The upper run of each main track needs a free-running wheel to carry it over the road wheels and keep it in line.

Datum: the chain's middle plane. The track's rubber blocks are 65 mm wide and ride on the wheel with their inner face, in which a steel shoe 62 mm wide lies flush. Steel lugs 45 mm wide lie on that face, and with their screw heads they reach 4.4 mm inward. The chain's plates span 16.6 mm and reach 17.6 mm inward. It is a 10B-1 chain, whose riveted pins span up to 19.6 mm.

The fixed axle is 12 mm across and takes two 6001 bearings (12 × 28 × 8), from −28.5 to −20.5 mm and from 21.5 to 29.5 mm. The hull's top edge is 87 mm above the axle, and the 16 mm thick blocks must stay under it.

When the robot reverses hard, the chain's pull of 1.85 kN bends through 38° here and presses with 1.2 kN. Grit, mud, water. Sixteen a year.

The wheel must carry the blocks at their edges, clear the lugs and catch the chain sideways. One turned piece of acetal does all three. It needs no paint that grit would wear off, and it is light.

It is 95 mm in diameter and 61 mm wide. The blocks ride on a rim 6 mm wide at each end, which leaves 49 mm for the 45 mm lugs. Between the rims the body drops to 52 mm.

Two discs, 4 mm thick and 20.5 mm apart, hold the chain. Its plates have about 2 mm of room each side, but the ends of its pins only 0.45 mm. So the chain must be closed with a riveted link: a spring clip would strike the discs. They stop 6 mm below the rims, so the lugs' screw heads pass over them by 1.6 mm, and they still overlap the plates by more than 11 mm. Their inner edges are bevelled to lead the chain in.

The bearing seats are 0.15 mm under 28 mm, for a press fit. Between them the bore narrows to 24 mm, which gives each outer ring a shoulder.

A press of 0.04 mm would be too light for acetal. Across 28 mm it grows about 0.0027 mm more than steel for each degree, so the grip would be gone 15 °C above the workshop's temperature, and the outer rings would then turn in their seats. From 20 to 50 °C the 0.15 mm loses 0.08 mm and keeps 0.07 mm.

CAD program (CadQuery, mm):

```python
"""Idler. Its end toward the hull lies on z = 0, so the chain's middle plane is at z = 30.5."""

import cadquery as cq

PRESS = 0.15  # off a bearing's seat: acetal outgrows the steel ring as it warms
LEAD_IN = 0.5
RIM_THICK = 6
GUIDE_GAP, GUIDE_THICK, GUIDE_INSET, GUIDE_LEAD = 20.5, 4, 6, 1.5  # two discs on every plain wheel hold the chain's plates between them, 11 deep
WHEEL_WIDTH = 61
IDLER_D = 95


def guide(diameter, s, root):
    """The (diameter, z) points of the guide disc on side s of a plain wheel's middle, in order of rising z."""
    face, back, tip = WHEEL_WIDTH / 2 + s * GUIDE_GAP / 2, WHEEL_WIDTH / 2 + s * (GUIDE_GAP / 2 + GUIDE_THICK), diameter - 2 * GUIDE_INSET
    return [
        (root, face),
        (tip - 2 * GUIDE_LEAD, face),
        (tip, face + s * GUIDE_LEAD),
        (tip, back - s * LEAD_IN),
        (tip - 2 * LEAD_IN, back),
        (root, back),
    ][::s]


def make_idler():
    far, bore = WHEEL_WIDTH - RIM_THICK, 28 - PRESS
    points = [
        (IDLER_D, 0), (IDLER_D, RIM_THICK), (52, RIM_THICK),
        *guide(IDLER_D, -1, 52), *guide(IDLER_D, 1, 52),
        (52, far), (IDLER_D, far), (IDLER_D, WHEEL_WIDTH),
        (bore, WHEEL_WIDTH), (bore, 52), (24, 52), (24, 10), (bore, 10), (bore, 0),  # 6001, pressed in
    ]
    # both ends, the rims and the shoulders between the bearings
    corners = (
        cq.selectors.StringSyntaxSelector("<Z or >Z")
        + cq.selectors.RadiusNthSelector(-1)
        + cq.selectors.RadiusNthSelector(0)
    )
    return (
        cq.Workplane("XZ")
        .polyline([(d / 2, z) for d, z in points])
        .close()
        .revolve(360, (0, 0), (0, 1))
        .edges(corners)
        .chamfer(LEAD_IN)
    )


result = make_idler()
```
